Needed: the outer tyre of a track's free-running return wheel, 6,000 a year. It joins an inner drum and carries a decorative face. Datum: z = 0 lies 14 mm outside the robot's side face, z outward.

- Axle: a fixed M4 screw.
- Drum: flat web at z = 2.9. Its stub is 6.4 mm with ribs out to 6.7 mm up to z = 7.9, and ends at z = 9.5. It is pressed in.
- Track: rolls on a radius of 24 mm. The far face of its outer horns is at z = 25.1.
- Face: a cup that tapers from 10.3 mm at z = 30.5 to 9.9 mm at its bottom, z = 21.8, and ribs out to 10.6 mm from z = 27.5 to 30.5. Its back slopes from z = 30.5 at radius 8.5 to z = 29.2 at radius 21.5. Up to 0.5 mm of gate may stand on its rim.
- Load up to 14 N, at up to 205 rpm, without oil.

The tyre sits more than 20 mm from the drum's web, so a tube has to bridge the gap. I mould tube, web and tyre as one piece in ABS, parted at the tyre's edge.

The tube is 9.2 mm outside. Its socket takes the drum's ribs with 0.1 mm of crush a side over 5 mm. Beyond that it is cored out, and only a 3 mm journal of 4.2 mm bore runs on the axle. A short bore holds its size better than a long drafted one, and it lies close to this tyre.

The tyre is 4 mm wide and starts at z = 25.8. That leaves 0.7 mm to the horns, with a 0.5 mm chamfer facing them.

A 10.4 mm seat grips the face's ribs. The web is dished to the face's slope, so the disc lies on it. The recess round the disc has a radius of 22 mm, which clears its gate.

The part in CadQuery (millimetres):

```python
"""Idler wheel. The thin outer tyre on a dished web, with the tube that reaches the drum. The tube is cored out up to a short journal, which runs on the axle."""

from math import radians, tan
import cadquery as cq

DRAFT, BLEND = 1, 0.5  # degrees on moulded walls, and the radius of their inside corners
CHAMFER = 0.4
TRACK_INNER = 52.5
HORNS = (10.9, 23.8)
HORN_T = 1.6
GATE_ROOM = 0.5
IDLER_X, IDLER_R, IDLER_WALL = 52, 24, 1.4
DRUM_WEB_Z = 1.5
AXLE_BORE = 4.2
BORE_DRAFT = 0.1  # a side: the taper of the cup's hole below its straight seat, and of the recess round the disc; the tube's outside has twice that
STUB_D = 6.5
HORN_PLAY, HORN_LEAD = 0.7, 0.5  # from the outer horns to the tyre; the tyre's chamfer toward the horns
TUBE_D, WHEEL_W, WHEEL_EDGE, WEB_T = 9.2, 4, 0.8, 1.2
WHEEL_Z = TRACK_INNER + HORNS[1] + HORN_T / 2 + HORN_PLAY - IDLER_X
FACE_Z = WHEEL_Z + WHEEL_W - WEB_T / 2
FACE_R = 21.5
FACE_RISE = 1.3
FACE_HUB_R = 8.5
CUP_D, HEAD_Z = 10.4, 23
SEAT_L = 5
CUP_SEAT_L = 3
JOURNAL_L = 3


def lean(length):
    """What a wall of this length loses to draft."""
    return length * tan(radians(DRAFT))


def turned(*points):
    """Revolves an outline of (r, z) about z. A third number rounds that corner."""
    corners = [point[:2] for point in points]
    outline = cq.Sketch().polygon(corners + corners[:1])
    for r, z, radius in [point for point in points if len(point) == 3]:
        outline.reset().vertices(cq.selectors.NearestToPointSelector((r, z, 0))).fillet(radius)
    return cq.Workplane("XZ").placeSketch(outline.reset()).revolve(360, (0, 0, 0), (0, 1, 0))


foot, top, rim_r = DRUM_WEB_Z + IDLER_WALL, WHEEL_Z + WHEEL_W, IDLER_R - IDLER_WALL
seat, hub, hub_r = HEAD_Z - WEB_T, FACE_Z + FACE_RISE, CUP_D / 2 + WEB_T
socket_r, socket_end, bore_r = STUB_D / 2, seat - JOURNAL_L, AXLE_BORE / 2
wheel = turned(
    (socket_r + CHAMFER / 2, foot), (TUBE_D / 2 - 2 * BORE_DRAFT, foot), (TUBE_D / 2, seat - WEB_T, BLEND), (hub_r, seat - WEB_T, BLEND), (hub_r + lean(hub - seat), hub - WEB_T, BLEND),
    (rim_r - lean(WHEEL_W), FACE_Z - WEB_T, BLEND), (rim_r, WHEEL_Z),
    (IDLER_R - lean(WHEEL_W) - HORN_LEAD, WHEEL_Z), (IDLER_R - lean(WHEEL_W), WHEEL_Z + HORN_LEAD), (IDLER_R, top - WHEEL_EDGE), (IDLER_R - WHEEL_EDGE, top),
    (FACE_R + GATE_ROOM + BORE_DRAFT, top), (FACE_R + GATE_ROOM, FACE_Z), (FACE_R, FACE_Z), (FACE_HUB_R, hub),
    (CUP_D / 2 + CHAMFER, hub), (CUP_D / 2, hub - CHAMFER), (CUP_D / 2, hub - CUP_SEAT_L), (CUP_D / 2 - BORE_DRAFT, seat, BLEND / 2),
    (bore_r, seat), (bore_r + lean(JOURNAL_L), socket_end), (socket_r - lean(socket_end - foot - SEAT_L), socket_end, BLEND), (socket_r, foot + SEAT_L), (socket_r, foot + CHAMFER),
)

result = wheel
```
